Two opposite legs of a small drone are to be one flat piece, 3,000 a year, from a workshop that routes circuit boards. Measured from the drone's centre line and the ground, the base plate's underside is at 76 mm; it is 2 mm thick, with slots 2.25 mm wide for tabs from 27.5 to 40.5 and 62.5 to 70.5 mm out on both sides. The battery bay's floor has its top at 49 mm, is 1.6 mm thick, ends 40.3 mm out along the legs and has slots 2.25 mm wide from 32.2 to 37.1 mm out. A second 2 mm plate crosses at right angles on the centre line and fills the height from 67.5 to 71.55 mm there. The battery needs the room up to 66 mm high and 27 mm to each side, guard hubs begin 77.7 mm out above 71 mm, and each foot takes 18 N upward about 90 mm out.

With all loads in one plane, a flat plate on edge does the work, so I rout it from 2 mm glass-epoxy. The leg tapers toward a small foot. Where it is 10 mm deep, 18 N on a 27 mm lever gives 15 MPa.

An arch 58 mm wide and 67.5 mm high clears the battery. The bridge above it is 8.5 mm deep, and a slot 2.25 mm wide, open downward, lets the crossing plate slide up into it. About 3.8 mm stays above the slot.

Four tabs fill the base's slots. Two pegs, 4.5 mm wide and 3.2 mm long, go right through the floor, which then ties the legs against spreading. The reliefs at their roots lie beside the bearing faces, so these stay flat into the corner. A triangular window lightens each hip, with at least 4.9 mm of plate left around it.

The model, in FreeCAD:

```python
"""Upper leg plate, drawn lying flat: x runs out along the arms from the drone's centre line, y is the height from the ground."""

import FreeCAD as App
import Part
from FreeCAD import Vector
from math import hypot, sin, tan

PLATE_T = 2
SLOT_W = PLATE_T + 0.25  # takes the thickest sheet
TAB_PLAY = 0.4  # along a slot
RELIEF_R = 0.85  # in the corners of slots and at the roots of tabs
BASE_Z = 76
BASE_TOP = BASE_Z + PLATE_T
LEG_TABS = [(27.5, 40.5), (62.5, 70.5)]  # from and to, along the arm
TAB_LEAD_IN = 0.5
BAY_H = 27
FLOOR_Z = BASE_Z - BAY_H
LEG_FOOT, LEG_FOOT_R = [(85.5, 0), (89.8, 0), (91, 2)], 1.5  # heel, sole and toe
LEG_KNEE, LEG_KNEE_R = (44, FLOOR_Z), 8
LEG_HIP, LEG_HIP_R = (55, 55), 26
LEG_HORN, LEG_HORN_H = 76.5, 1.8
LEG_ARMPIT, LEG_ARMPIT_R = (70.5, 72.5), 8
LEG_WINDOW = [(55.5, 69.5, 1), (48.7, 51.5, 1), (28, 66, 3.5)]
LEG_BAY, LEG_BAY_R = 29, 4  # half width of the arch over the battery, along the arm: 2 clear of the battery's room
BRIDGE_Z = 67.5  # the bridge's lower edge, 1.5 above the battery's room
LEG_PEG, PEG_H = (32.5, 37), 3.2  # goes right through the floor, which ties the legs together


def rounded(points):
    """A closed outline through (x, y) or (x, y, corner radius)."""
    corners = []
    for i, p in enumerate(points):
        corner = Vector(p[0], p[1], 0)
        if len(p) > 2:
            r = p[2]
            before, after = points[i - 1], points[(i + 1) % len(points)]
            a = (Vector(before[0], before[1], 0) - corner).normalize()
            b = (Vector(after[0], after[1], 0) - corner).normalize()
            angle = a.getAngle(b) / 2
            inward = (a + b).normalize()
            corners.append((corner + a * (r / tan(angle)), corner + inward * (r / sin(angle) - r), corner + b * (r / tan(angle))))
        else:
            corners.append((corner,))
    edges = []
    for i, corner in enumerate(corners):
        edges.append(Part.LineSegment(corners[i - 1][-1], corner[0]).toShape())
        if len(corner) > 1:
            edges.append(Part.Arc(*corner).toShape())
    return Part.Face(Part.Wire(edges))


def mirrored(half):
    """The points of an outline's right half, and their mirror images on the way back."""
    return half + [(-p[0], *p[1:]) for p in reversed(half) if p[0]]


def relief(x, y, dx, dy):
    """The centre of the relief in an inside corner, toward dx, dy. With dy = 0 it leaves the face across x flat right into the corner."""
    return x + dx * RELIEF_R / hypot(dx, dy), y + dy * RELIEF_R / hypot(dx, dy)


lap = -1

tabs = [p for start, end in reversed(LEG_TABS) for p in ((end, BASE_Z), (end, BASE_TOP, TAB_LEAD_IN), (start, BASE_TOP, TAB_LEAD_IN), (start, BASE_Z))]
peg = [(LEG_PEG[0], FLOOR_Z), *[(x, FLOOR_Z - PEG_H, TAB_LEAD_IN) for x in LEG_PEG], (LEG_PEG[1], FLOOR_Z)]
half = [(LEG_BAY, BRIDGE_Z, LEG_BAY_R), (LEG_BAY, FLOOR_Z, 1), *peg, (*LEG_KNEE, LEG_KNEE_R), *[(*p, LEG_FOOT_R) for p in LEG_FOOT],
        (*LEG_HIP, LEG_HIP_R), (*LEG_ARMPIT, LEG_ARMPIT_R), (LEG_HORN, BASE_Z - LEG_HORN_H, 0.8), (LEG_HORN, BASE_Z), *tabs]
middle = (BRIDGE_Z + BASE_Z) / 2

sketch = rounded(mirrored(half))
for i in (-1, 1):
    sketch = sketch.cut(rounded([(i * x, y, r) for x, y, r in LEG_WINDOW]))
    reliefs = [*[relief(i * x, BASE_Z, i * way, 0) for tab in LEG_TABS for x, way in zip(tab, (-1, 1))],
               *[relief(i * x, FLOOR_Z, i * way, 0) for x, way in zip(LEG_PEG, (-1, 1))],
               relief(i * SLOT_W / 2, middle - lap * TAB_PLAY / 2, -i, lap)]
    for x, y in reliefs:
        sketch = sketch.cut(Part.Face(Part.Wire(Part.makeCircle(RELIEF_R, Vector(x, y, 0)))))
slot_y = middle + lap * (BAY_H - TAB_PLAY) / 2
sketch = sketch.cut(Part.makePlane(SLOT_W, BAY_H, Vector(-SLOT_W / 2, slot_y - BAY_H / 2, 0)))
plate = sketch.extrude(Vector(0, 0, PLATE_T)).removeSplitter()

result = plate
Part.show(result)
```
